The push-button of a laboratory dispenser is fixed by a screw down its middle, and the open top needs a lid that the thumb presses on. Heights count from the button's rim, z = 0.

The rim is Ø18.6 outside and Ø15.4 inside. The recess has a shallow groove round it that starts at z = −1.1, is deepest at z = −1.6 with Ø16.0, and runs out at z = −2.9. Below that it narrows to Ø13.2 at z = −6.7, and the screw lies deeper still. Nothing limits the height above the rim.

The thumb presses thousands of times, normally with up to 20 N and at worst with 50 N. The lid must not come loose, and it needn't come off again. It gets wiped with detergent or isopropanol. Quantity: 20,000 a year.

The lid carries thumb load but has no moving fit, so a small ABS injection moulding will do. It snaps in, because the recess already has a groove and a screw would need hiding in its turn.

The load should go into the button's rim and not into the snap. A flange of Ø17.8 therefore rests on the rim. It bears on about 62 mm², so 50 N gives 0.8 MPa.

Below it, a skirt 1.0 to 1.2 mm thick reaches 2.9 mm into the recess with 0.02 mm of play a side. Its bead stands out 0.3 mm. The leading flank rises over 1.3 mm for easy entry, and the holding flank falls over 0.5 mm, so it goes in more easily than it comes out.

The crown is 2.7 mm high with a rounded shoulder for the thumb. It is hollow underneath, which leaves 1.6 mm at the centre and a fairly even wall.

The part in FreeCAD (millimetres):

```python
"""Button insert."""

import math

import FreeCAD as App
import Part
from FreeCAD import Vector

INSERT_R = 8.9
INSERT_H = 2.7
INSERT_SEAT = 7.7
INSERT_BEAD = 0.3
INSERT_BEAD_Z = -1.6


def insert_bead(r):
    """Outline of the bead by which the insert snaps into the button, from the top down."""
    return [
        Vector(r, 0, 0),
        Vector(r, 0, INSERT_BEAD_Z + 0.5),
        Vector(r + INSERT_BEAD, 0, INSERT_BEAD_Z),
        Vector(r, 0, INSERT_BEAD_Z - 1.3),
    ]


seat = INSERT_SEAT - 0.02
top = Vector(0, 0, INSERT_H)
rim = Vector(INSERT_R, 0, 0.4)
outline = Part.makePolygon([
    top,
    Vector(0, 0, 1.1),
    Vector(seat - 1.2, 0, 0.7),
    Vector(seat - 1, 0, INSERT_BEAD_Z - 1.3),
    *insert_bead(seat)[::-1],
    Vector(INSERT_R, 0, 0),
    rim,
])

# Convex shoulder of radius 3.8
shoulder_r = 3.8
shoulder_end = Vector(6, 0, INSERT_H - 0.4)
chord = shoulder_end - rim
sagitta = shoulder_r - math.sqrt(shoulder_r**2 - (chord.Length / 2)**2)
outward = Vector(chord.z, 0, -chord.x).normalize()
shoulder = Part.Arc(rim, (rim + shoulder_end) * 0.5 + outward * sagitta, shoulder_end)

# Domed top, level at the axis
drop = INSERT_H - shoulder_end.z
dome_r = (shoulder_end.x**2 + drop**2) / (2 * drop)
half = math.asin(shoulder_end.x / dome_r) / 2
dome_mid = Vector(dome_r * math.sin(half), 0, INSERT_H - dome_r * (1 - math.cos(half)))
dome = Part.Arc(shoulder_end, dome_mid, top)

profile = Part.Face(Part.Wire(outline.Edges + [shoulder.toShape(), dome.toShape()]))

result = profile.revolve(Vector(0, 0, 0), Vector(0, 0, 1), 360)
Part.show(result)
```
